- Supports one end of a crowned rail cover in front of a gantry column.
- Datum: column's front face, its inner edge, and the beam's centre line.
- Column: M4 threads 13 out from the inner edge, 6 above and below the centre line.
- Cover: 82 high, ends 24 out. Its pads land 17 in front of the column, screws M4, 18 out and 15.5 above and below centre.
- Cover's inside: skirts 77 apart reach back to 12 in front of the column; the crown's inside is 19.5 forward at the centre and 15 at the skirts.
- An end stop occupies the space up to 2 inside the inner edge, on the beam side.
- Load: cover weight and a leaning hand.
- The same part must fit both ends. Yearly need: 600.

Both ends take one part if it is symmetrical about the beam's centre line, so it is. I mill it from 6061 and paint it.

The block is 22 long, from 2 to 24 out, so it ends flush with the cover and leaves 4 to the end stop. At its foot it is 82 high, in line with the cover's outside. From 8 forward its sides slope in to a land 48 high at 17 forward. That slope takes it inside the skirts with about 5 to spare and under the crown, which falls away towards the edges.

Two M4 screws go through to the column, their heads sunk 4.4 so that the cover closes over them. The cover's own screws enter two threads 10 deep, set further out and further apart, so the two pairs don't meet.

The part in build123d (millimetres):

```python
"""X end block. Stands on a column's front. Drawn at the right end of the beam.

x runs down from the beam's centre line, y runs outwards from the middle of the beam's length, z forwards.
The column's front face is at z = 22, its inner edge at y = 234.
"""

from build123d import *

UP = (0, 0, 1)
FRONT = (0, -1, 0)
SIDES = (-1, 1)
PITCH = {3: 0.5, 4: 0.7, 5: 0.8, 6: 1, 8: 1.25}
CLEAR = {3: 3.4, 4: 4.5, 5: 5.5, 6: 6.6, 8: 9}
COUNTERBORE = {4: (8, 4.4), 5: (9.5, 5.4), 6: (11, 6.4)}
LIP_H = 22
COVER_W = 82
COVER_EDGE = 39
X_COVER_HALF = 258
X_COVER_SCREW = (15.5, 252)
X_BLOCK_L, X_BLOCK_SCREW = 22, (6, 247)
HIGH = (Align.CENTER, Align.CENTER, Align.MAX)


def facing(normal, points):
    """A place at each point, its z out of the face."""
    return [Location(Plane(p, z_dir=normal)) for p in points]


def on(z, spots, normal=UP):
    return facing(normal, [(x, y, z) for x, y in spots])


def drill(places, d, depth):
    with Locations(*places):
        Cylinder(d / 2, depth, align=HIGH, mode=Mode.SUBTRACT)


def tap(places, d, depth, blind=True):
    """A blind thread is drilled three pitches deeper."""
    drill(places, d, depth)
    if blind:
        drill(places, d - PITCH[d], depth + 3 * PITCH[d])


def counterbore(places, d, depth):
    drill(places, CLEAR[d], depth)
    drill(places, *COUNTERBORE[d])


def both_sides(half):
    """A whole outline from its right half."""
    return [*half, *((-x, y) for x, y in reversed(half) if x)]


with BuildPart() as end:
    with BuildSketch() as section:
        Polygon(*both_sides([(COVER_W / 2, LIP_H), (COVER_W / 2, 30), (24, COVER_EDGE)]), align=None)
    extrude(Plane.XZ.offset(-X_COVER_HALF) * section.sketch, amount=X_BLOCK_L, dir=FRONT)
    counterbore(on(COVER_EDGE, [(k * X_BLOCK_SCREW[0], X_BLOCK_SCREW[1]) for k in SIDES]), 4, COVER_EDGE - LIP_H)
    tap(on(COVER_EDGE, [(k * X_COVER_SCREW[0], X_COVER_SCREW[1]) for k in SIDES]), 4, 10)

result = end.part
```
